- Lines the upper-arm cuff of a prosthesis, so that a hard shell can be strapped on all day.
- Cuff: inside radius 43 mm, 28 mm wide, covering 70 to 290 degrees round its axis; open at the front of the arm.
- Upper arm: 220 to 270 mm round, nominally 245.
- Two rivet heads stand 1.6 mm into the cuff at 280 degrees, 6 mm either side of its mid-width; each is 5.2 mm across.
- Load: strap tension, spread over the pad.
- Skin contact, sweat and body heat.
- Quantity: 150 a year.

An arm of 245 mm has a radius of 39 mm, and the cuff's inside is 43 mm, so the foam is 4 mm thick. It gives for larger arms, but only so far: an arm of 270 mm has a radius of 43 mm and, if it stayed round, would leave the foam no room, so it must also bulge out at the cuff's open front. The strap takes up smaller ones.

I cut it flat from sheet and lay it in the cuff. At mid-thickness the strip is about 156 mm long. It is 25 mm wide, so it stays 1.5 mm inside each edge of the cuff, and it stops 1 degree short of both ends.

The rivets are the one hard spot. If their heads stood in holes in the pad, the foam would rise 2.4 mm above them on a nominal arm, so that arm wouldn't rest on metal. A larger one could: at 260 mm round its radius is 41.4 mm, level with the heads, and at 270 mm they would press up to 1.6 mm into it.

So I ask the cuff's designer to sink the heads in its 3 mm wall, in seats 6.5 mm across and 1.6 mm deep, which clear them by 0.65 mm all round, leave 1.4 mm of wall and take rivets with 1.6 mm less grip. The heads then lie level with the cuff's inside. The pad has no holes and covers them, so it goes in after the rivets are set. It mustn't go into a cuff whose heads still stand 1.6 mm proud: on an arm of 260 mm they would leave the foam over them no room.

The part in FreeCAD (millimetres):

```python
"""Cuff pad. Z runs up the arm from the elbow axis, so the cuff's mid-width lies at Z = 80; angle 0 faces the front of the arm."""

import FreeCAD as App
import Part
from FreeCAD import Vector

CUFF_R = 46
CUFF_WALL = 3
CUFF_S = (66, 94)
STRAP_W = 25
PAD_T = 4
PAD_ARC = (71, 289)


def band(inner, outer, arc, z, height):
    """Part of a ring."""
    sector = [Part.makeCylinder(radius, height, Vector(0, 0, z), Vector(0, 0, 1), arc[1] - arc[0])
              for radius in (outer, inner)]
    ring = sector[0].cut(sector[1])
    return ring.rotated(Vector(0, 0, 0), Vector(0, 0, 1), arc[0])


inside = CUFF_R - CUFF_WALL
# whole, so that it covers the rivet heads, which must first be sunk in the cuff
pad = band(inside - PAD_T, inside, PAD_ARC, sum(CUFF_S) / 2 - STRAP_W / 2, STRAP_W)

result = pad
Part.show(result)
```
